- The roof of a battery robot's tub, and the base of its cargo rack.
- Datum: the lid's middle; x across, y along, in mm.
- Below: a skirt, 551 x 660 outside with corners of radius 21, welded on all round. Inside it the lid rests on the tub's upper edge, 545 x 654.
- Above: two rack rails along y at x = ±214, 655 long, so they reach over the tub's end walls. M6 bolts come down through them at y = ±100 and ±300. Nobody can hold a nut inside.
- One M6 earth stud at (170, -10).
- Load: 25 kg of cargo and 4 kg of rack.
- Rain; 300 a year.

The rails reach over both end walls, so they carry the cargo to the tub, and the sheet between has little to do but keep rain out and hold the bolts. 1.2 mm DC01 is enough, and it welds cleanly to the skirt.

The blank is flat, 551 x 660 mm with 21 mm corners, and matches the skirt's outside so that one weld closes the edge all round. I keep the skirt a separate piece: folded down from the sheet, it couldn't follow the round corners without being drawn.

Eight holes of 8.7 mm take self-clinching M6 nuts, pressed in from below. The rack then bolts on from above with one spanner. The earth stud isn't clinched: an M6 clinch stud needs 1.6 mm of sheet and the lid has 1.2, so it could work loose and leave the lid unearthed. Instead, before the lid is painted, a bare mild-steel M6 x 16 screw goes down through a 6.6 mm hole, and its head is welded to the roof all round, which also keeps the rain out. Its thread and the sheet round it on the underside are masked from the paint. There are no other openings, so every hole in the roof is filled by a nut or a stud.

CAD program (OpenSCAD, mm):

```openscad
// Lid top.

$fn = 96;

SIDES = [1, -1];  // right (+x) first, then left; the robot's front is at -y
CLINCH_HOLE_M6 = 8.7;  // hole for self-clinching nuts
TUB_W = 545;
TUB_L = 654;
TUB_R = 18;
LID_T = 1.2;
LID_PLAY = 1.8;
LID_W = TUB_W + 2 * (LID_PLAY + LID_T);
LID_L = TUB_L + 2 * (LID_PLAY + LID_T);
LID_R = TUB_R + LID_PLAY + LID_T;
RAIL_X = 214;
BAR_YS = [-300, -100, 100, 300];
LID_EARTH_AT = [170, -10];
EARTH_HOLE = 6.6;  // clears the M6 earth screw, whose head is welded on from above
RACK_BOLTS = [for (i = SIDES, y = BAR_YS) [i * RAIL_X, y]];

module rectangle_rounded(w, l, r) {
    offset(r = r)
        square([w - 2 * r, l - 2 * r], center = true);
}

linear_extrude(height = LID_T)
    difference() {
        rectangle_rounded(LID_W, LID_L, LID_R);
        for (p = RACK_BOLTS)
            translate(p)
                circle(d = CLINCH_HOLE_M6);
        translate(LID_EARTH_AT)
            circle(d = EARTH_HOLE);
    }
```
